Design the frame round the power button on the nose of a countertop appliance, 1,000 a year. The nose is a vertical cylinder of 165 mm radius at the seam of its two shells, 72 mm above the table. From there it leans in 1° toward its foot and 1° toward its top, and the foot is rounded R17 into an underside 7 mm above the table. The frame is screwed to the lower shell, and the upper shell then slides down behind it. The button's axis is 62 mm above the table. The frame holds a trim ring with a spigot 43 mm across and 2 mm long, whose front stands 3 mm proud of it. A clear panel stands 175 mm from the cylinder's axis, and the ring must not touch it. Two 2.9 x 9.5 mm tapping screws come from inside the nose, 20.8 mm either side of the middle and 31 mm above the table; their heads seat 3.2 mm inside the skin. The frame should run down and tuck under the body, clear of the table. It sees only wiping and knocks.

With the face 171 mm from the cylinder's axis, the ring ends at 174 and leaves 1 mm to the clear panel. The outline is an arch of 27 mm radius round the button that widens to a 58 mm foot. The foot hooks under the body and stays 3 mm above the table.

The frame is moulded in ABS and painted silver. It is a hollow shell with a 2 mm wall, because a solid block, more than 8 mm thick in places, would sink. Its back is cut to the nose's curve, so it sits on the front of the lower shell without a gap. Above the seam the back runs straight up, to let the upper shell slide down behind it. That shell leans away, so a gap opens there, to 0.3 mm at the top of the arch. The ring's spigot enters a 43.3 mm hole.

Two bosses take the screws, which bite about 6 mm and stop short of the visible face. Their roots are rounded R0.5.

Under the belly the side edges fall away at 10°. The two halves of the mould then meet on a slope there and do not rub along a nearly flat face.

The model, in build123d:

```python
"""Surround."""

import functools
import math
from build123d import *

BODY_R, BODY_REAR, BODY_CORNER = 165, 280, 44
BELLY, SEAM, DECK = 7, 72, 155
WALL, DRAFT, PIN_DRAFT = 2, 1, 0.5
LOW_EDGE = 17
INSIDE_R = WALL / 2
FOOT_R = 18
PAD_H = 2
FEET = [(99, -100), (-99, -100), (140, 222), (-140, 222)]
SMALL_BOSS_D, SMALL_PILOT_D = 6.4, 2.3  # for 2.9 mm tapping screws
BUTTON_Z = 62
RING_SPIGOT_R = 21.5
SURROUND_FACE, SURROUND_BACK, SURROUND_R, SURROUND_FOOT_W, SURROUND_LOW = -171, -140, 27, 58, 3
TRIM_WALL = 2
SURROUND_RELIEF = (150, 7.3, 10)  # r, z, slope: from this ring inward the edges of its sides fall away from the belly, so that its mould parts on a slope
SURROUND_SCREWS = [(20.8, 31), (-20.8, 31)]
FLIP = Rot(0, 180, 0)


def polar(r, angle):
    return r * math.cos(math.radians(angle)), r * math.sin(math.radians(angle))


def lathed(points, rounds=None):
    """A solid of revolution about z through (r, z) points; rounds gives a radius for some of them, by index."""
    with BuildPart() as solid:
        with BuildSketch(Plane.XZ) as half:
            Polygon(*points, align=None)
            for k, radius in (rounds or {}).items():
                fillet(half.vertices().sort_by_distance(points[k])[0], radius)
        revolve(axis=Axis.Z)
    return solid.part


def taper(d, z0, z1, draft=DRAFT):
    """A round boss or core pin, d across at z0, that grows toward z1."""
    return lathed([(0, z0), (d / 2, z0), (d / 2 + abs(z1 - z0) * math.tan(math.radians(draft)), z1), (0, z1)])


def drafted(outline, height, place):
    """An outline extruded with draft, and set at a place."""
    with BuildPart() as solid:
        extrude(outline, amount=height, taper=DRAFT)
    return place * solid.part


def plan(inset, z=SEAM):
    """Outline of the body at the seam, less inset."""
    with BuildSketch(Plane.XY.offset(z)) as outline:
        Circle(BODY_R - inset)
        Rectangle(2 * (BODY_R - inset), BODY_REAR - inset, align=(Align.CENTER, Align.MIN))
        fillet(outline.vertices().group_by(Axis.Y)[-1], BODY_CORNER - inset)
    return outline.sketch


@functools.cache
def lower_form(inset):
    """The lower shell as a solid, inset from its skin."""
    with BuildPart() as form:
        add(drafted(plan(inset, 0), SEAM - BELLY - inset, Pos(0, 0, SEAM) * FLIP))
        fillet(form.faces().sort_by(Axis.Z)[0].edges(), LOW_EDGE - inset)
        with Locations(*FEET):
            add(lathed([(0, PAD_H + inset), (FOOT_R - inset, PAD_H + inset), (FOOT_R - inset + 1, BELLY + LOW_EDGE), (0, BELLY + LOW_EDGE)], {1: 4 - inset}))
        fillet(form.edges(Select.NEW), INSIDE_R + inset)  # roots of the feet
    return form.part


def surround_form(inset):
    """The surround as a solid that runs back into the body, inset from its skin."""
    half, r, low = SURROUND_FOOT_W / 2 - inset, SURROUND_R - inset, SURROUND_LOW + inset
    rise = math.degrees(math.atan2(half - r, BUTTON_Z - low))
    with BuildSketch() as outline:
        with BuildLine():
            right, left = (Vector(0, BUTTON_Z) + polar(r, a) for a in (rise, 180 - rise))
            Polyline(left, (-half, low), (half, low), right)
            ThreePointArc(right, (0, BUTTON_Z + r), left)
        make_face()
    with BuildPart() as form:
        add(drafted(outline.sketch, SURROUND_BACK - SURROUND_FACE - inset, Plane.XZ.offset(-SURROUND_BACK).location))
        fillet(form.edges().filter_by(Axis.X).sort_by(Axis.Y)[0], 6 - inset)
    return form.part


@functools.cache
def body_block():
    """The room that the surround leaves for the body: the body without its hollows, upright above the seam, and a shallow cone under its belly."""
    (r, z, slope), inner = SURROUND_RELIEF, -SURROUND_BACK - 1
    low = z - (r - inner) * math.tan(math.radians(slope))
    with BuildPart() as block:
        add(lower_form(0))
        extrude(plan(0), amount=DECK - SEAM)
        add(lathed([(0, low), (inner, low), (r, z), (r, SEAM), (0, SEAM)]))
    return block.part


with BuildPart() as surround:
    add(surround_form(0))
    add(surround_form(TRIM_WALL), mode=Mode.SUBTRACT)
    with Locations(*[Plane((x, SURROUND_FACE, z), z_dir=(0, 1, 0)) for x, z in SURROUND_SCREWS]):
        add(taper(SMALL_BOSS_D - 0.4, 12, 1))
        fillet(surround.edges(Select.NEW), INSIDE_R / 2)  # roots of the bosses
        add(taper(SMALL_PILOT_D, 12, 1.2, -PIN_DRAFT), mode=Mode.SUBTRACT)
    add(body_block(), mode=Mode.SUBTRACT)
    with BuildSketch(Plane.XZ.offset(-SURROUND_FACE)):
        with Locations((0, BUTTON_Z)):
            Circle(RING_SPIGOT_R + 0.15)
    extrude(amount=-TRIM_WALL, mode=Mode.SUBTRACT)

result = surround.part
```
